- Job: carry torque from the nodding servo's hub up to the plate under a robot's head.
- Datum: nodding axis and the plate's inner face.
- Hub: flange 25 mm across on the inner face, with four tapped M3 holes on an 18 mm circle and a central spigot 9.9 mm across, 2.5 mm high.
- Head's plate: underside 30 mm above the axis, 6 mm thick. In its side is a notch 24.2 mm wide and 6 mm deep, with tapped M3 holes in the notch's floor, 7 mm either side of the middle and 33 mm above the axis.
- Another plate lies flat on top of that one and must not be lifted.
- Load: 1 N m at stall, and half of a 6 N head.
- Quantity: 10 a year.

Torque enters on a small circle and leaves at an edge 30 mm higher. A flat plate of 6 mm ABS does this, milled to its outline and then drilled. It isn't laser-cut, as ABS melts, can catch fire and gives off hydrogen cyanide under the beam. The cutter leaves its radius in the two corners beside the tongue; they are filed square, or the shoulders wouldn't seat. At stall each hub screw carries 1 N m / (4 x 9 mm) = 28 N.

The 10 mm hole centres the plate on the hub's spigot, so the screws needn't locate it; a 0.3 mm lead-in helps it on. The lower end is round, at 24 mm radius.

Upward the plate is 48 mm wide and ends in two shoulders, 12 mm each, that carry the head's plate. Between them a 24 mm tongue enters the notch, where two screws pull it against the floor. The tongue is 5.8 mm long in a 6 mm plate, so it stays 0.2 mm below the top and can't lift what lies there.

The part in CadQuery (millimetres):

```python
"""Horn side plate, drawn upside down: up is -y. The nodding axis is the z axis, and the inner face is z = 0."""

import cadquery as cq

SIDES = (-1, 1)  # either side of the tongue's middle
UNDERSIDE = cq.Workplane("YX")
M3_CLEAR = 3.4
NECK_T = 6
LEAD_IN = 0.3
HUB_PCD = 18
SPIGOT_D = 10
HUB_SCREWS = [(HUB_PCD / 2 * x, HUB_PCD / 2 * y) for x, y in ((1, 0), (0, 1), (-1, 0), (0, -1))]
TONGUE_W = 24
TONGUE_PLAY = 0.2
TONGUE_SCREW_Y = 7
SIDE_R = 24
TOP_PLATE_Z = 30


def tongued_plate(radius, shoulder, tongue):
    """Round about the tilt axis, with its shoulders at y = -shoulder and a tongue beyond them."""
    return (
        cq.Workplane("XY")
        .moveTo(radius, 0)
        .threePointArc((0, radius), (-radius, 0))
        .lineTo(-radius, -shoulder)
        .lineTo(-TONGUE_W / 2, -shoulder)
        .lineTo(-TONGUE_W / 2, -shoulder - tongue)
        .lineTo(TONGUE_W / 2, -shoulder - tongue)
        .lineTo(TONGUE_W / 2, -shoulder)
        .lineTo(radius, -shoulder)
        .close()
        .extrude(NECK_T)
        .pushPoints([(j * TONGUE_SCREW_Y, -shoulder - NECK_T / 2) for j in SIDES])
        .circle(M3_CLEAR / 2)
        .cutThruAll()
    )


plate = (
    tongued_plate(SIDE_R, TOP_PLATE_Z, NECK_T - TONGUE_PLAY)
    .pushPoints(HUB_SCREWS)
    .circle(M3_CLEAR / 2)
    .cutThruAll()
    .copyWorkplane(UNDERSIDE)
    .pushPoints([(0, 0)])
    .cskHole(SPIGOT_D, SPIGOT_D + 2 * LEAD_IN, 90)
)

result = plate
```
